A delivery robot looks out through an open slot round its base, and eight spacers carry the whole upper part across that slot. Please design the spacer.

- Below: a 3 mm steel deck with 9 mm holes. It lies on aluminium posts with M8 threads 20 mm deep, which the spacer must also hold down.
- Above: a 4 mm steel deck with 9 mm holes, its underside 100 mm above the lower deck's top face.
- Plastic covers surround each spacer with 18.5 mm holes.
- A lidar scans the slot; the nearest spacers stand 89 mm from its axis, so every millimetre of width costs view.

At a threshold the two front spacers may be squeezed with up to 5 kN. Spilled drinks can reach the slot. Quantity: 16,000 a year.

One piece should space the decks and also clamp the lower one to its post, so I give it a male M8 stud below and a tapped M8 hole above. The stud is 16 mm long: 3 mm pass through the deck and 13 mm enter the post.

The body is 14 mm hexagon bar, 100 mm long. A spanner grips it anywhere, and at 16.2 mm across corners it clears the 18.5 mm cover holes by 1.2 mm all round. Seen from the lidar at 89 mm, it hides about 10 degrees.

Steel is needed for the stud. Its undercut beside the shoulder is 6.2 mm in diameter, 30 mm²; tightening to 8 kN puts 265 MPa there, about the yield of 6061-T6. The body is easily strong enough: 5 kN on the 120 mm² round the upper thread is 42 MPa.

At 16,000 a year it is turned from free-cutting bar, with the hexagon left as drawn, and zinc-coated against spills. The upper thread is 20 mm deep.

The part in build123d (millimetres):

```python
"""Deck spacer."""

from functools import cache
from math import cos, radians, sin, sqrt, tan
from build123d import *

SPACER_L = 100
SPACER_AF = 14
SPACER_STUD = 16
POST_TAP = 20


def slope(angle):
    return tan(radians(angle))


def on_circle(x, z, r, *angles):
    return [(x + r * cos(radians(a)), z + r * sin(radians(a))) for a in angles]


def turned(profile):
    """Revolves (radius, height) points about z, inside a builder."""
    revolve(Face(Wire.make_polygon([(r, 0, z) for r, z in profile])), Axis.Z)


TAP_DRILL_D, TAP_DRILL_DEPTH, RELIEF = 6.8, POST_TAP + 5, 2.5


def m8_socket(z, way):
    """Profile points of a tapped M8 hole, from its point out to the face at z."""
    r = TAP_DRILL_D / 2
    return [(x, z - way * d) for x, d in ((0, TAP_DRILL_DEPTH + r * slope(31)), (r, TAP_DRILL_DEPTH), (r, POST_TAP), (4, POST_TAP), (4, 0.3), (4.3, 0))]


def hexagon(af, z0, z1):
    return Solid.extrude(Face(Wire.make_polygon([(x, y, z0) for x, y in on_circle(0, 0, af / sqrt(3), *range(0, 360, 60))])), (0, 0, z1 - z0))


@cache
def make_deck_spacer():
    with BuildPart() as part:
        turned([(0, -SPACER_STUD), (3.1, -SPACER_STUD), (4, 0.9 - SPACER_STUD), (4, -RELIEF), (3.1, -RELIEF), (3.1, 0), (9, 0), (9, SPACER_L), *m8_socket(SPACER_L, 1)[::-1]])
        add(hexagon(SPACER_AF, -SPACER_STUD, SPACER_L), mode=Mode.INTERSECT)
    return part.part


result = make_deck_spacer()
```
